The camera mount on a photo booth has an upright steel post at its left. From the post's top, this part crosses to the right and carries a small plate for a flash or phone.

Datum: the post's flat top face, and the mount's middle.
- Post: strip 35 wide and 4 thick, outer face 80 to the left. Its top is bent inward and is flat from 68 to 48 left. The two stay joined for good.
- Accessory plate: 82 high, flat against a face 76 to the right. Two M6 knobs, 52 apart, clamp it from outside; their middle is 59 below the datum.
- The plate must slide 10 up and down without tools and never come off its travel.
- Load: 80 N down on the plate's side, from a careless hand, without lasting bend.

One per booth, 200 a year.

A single strip with one bend spans the top and comes down as a leg at the right. It is 35 wide, to match the post, and 4 thick.

The hand's 80 N acts about 126 mm from the inner end of the post's flat: 10.1 N m over 93 mm³ is 108 MPa. S355 carries that with a margin of three. It is bent on an 8 mm inside radius. The curve ends 8 below the datum, level with the plate's upper edge at the top of its travel.

One slot takes both knobs. Its length is 52 + 2 x 10 + 6 = 78, so its ends stop the studs after 10 mm each way. It is 6.4 wide. The leg runs 16 further down to close it.

At the left the strip passes the post's outer face by 5, which gives the weld a ledge. Free corners are R8. It is laser cut, bent, welded to the post, then powder coated.

CAD program (FreeCAD, mm):

```python
"""Camera bar, drawn upside down. Its upper face is on z = 0, 4 above the post's flat top, and z points down; +x points left, so the leg at the right is at -x."""

import math

import FreeCAD as App
import Part
from FreeCAD import Vector

YOKE_T, YOKE_R = 4, 8  # the strip, of S355: thickness and inside radius
YOKE_BEND = YOKE_R + YOKE_T
BRACKET_W = 160
BRACKET_TOP = 1560
BRACKET_STRIP = 35
BRACKET_LEG = 118
BAR_OVER = 5
SLOT_W = 6.4
KNOB_ZS = (1523, 1471)
ACCESSORY_SLIDE = 10
ACCESSORY_Z = sum(KNOB_ZS) / 2

t, half = YOKE_T, BRACKET_W / 2
side = BRACKET_STRIP / 2
end = half + BAR_OVER


def point(x, z):
    """A point of the bar's profile, on the strip's side at -y."""
    return Vector(x, -side, z)


def bend(r):
    """The middle of the bend's arc of radius r."""
    d = r * math.sqrt(0.5)
    return point(YOKE_BEND - half - d, YOKE_BEND - d)


# the strip and its leg, bent up square
outer_start, outer_end = point(YOKE_BEND - half, 0), point(-half, YOKE_BEND)
inner_start, inner_end = point(t - half, YOKE_BEND), point(YOKE_BEND - half, t)
profile = Part.Wire([
    Part.LineSegment(point(end, 0), outer_start).toShape(),
    Part.Arc(outer_start, bend(YOKE_BEND), outer_end).toShape(),
    Part.LineSegment(outer_end, point(-half, BRACKET_LEG)).toShape(),
    Part.LineSegment(point(-half, BRACKET_LEG), point(t - half, BRACKET_LEG)).toShape(),
    Part.LineSegment(point(t - half, BRACKET_LEG), inner_start).toShape(),
    Part.Arc(inner_start, bend(YOKE_R), inner_end).toShape(),
    Part.LineSegment(inner_end, point(end, t)).toShape(),
    Part.LineSegment(point(end, t), point(end, 0)).toShape(),
])
bar = Part.Face(profile).extrude(Vector(0, BRACKET_STRIP, 0))

# the corners at the two free ends
corners = []
for e in bar.Edges:
    c = e.CenterOfMass
    if abs(abs(c.y) - side) < 0.01 and (c.z > BRACKET_LEG - 0.01 or c.x > end - 0.01):
        corners.append(e)
bar = bar.makeFillet(8, corners)

# one slot for both knobs
slot_r = SLOT_W / 2
slot_z = BRACKET_TOP - ACCESSORY_Z
reach = (KNOB_ZS[0] - KNOB_ZS[1] + 2 * ACCESSORY_SLIDE + 6) / 2
low, high = slot_z - reach + slot_r, slot_z + reach - slot_r
a, b = Vector(-half, -slot_r, low), Vector(-half, slot_r, low)
c, d = Vector(-half, slot_r, high), Vector(-half, -slot_r, high)
slot = Part.Wire([
    Part.Arc(a, Vector(-half, 0, low - slot_r), b).toShape(),
    Part.LineSegment(b, c).toShape(),
    Part.Arc(c, Vector(-half, 0, high + slot_r), d).toShape(),
    Part.LineSegment(d, a).toShape(),
])
bar = bar.cut(Part.Face(slot).extrude(Vector(t, 0, 0)))

result = bar
Part.show(result)
```
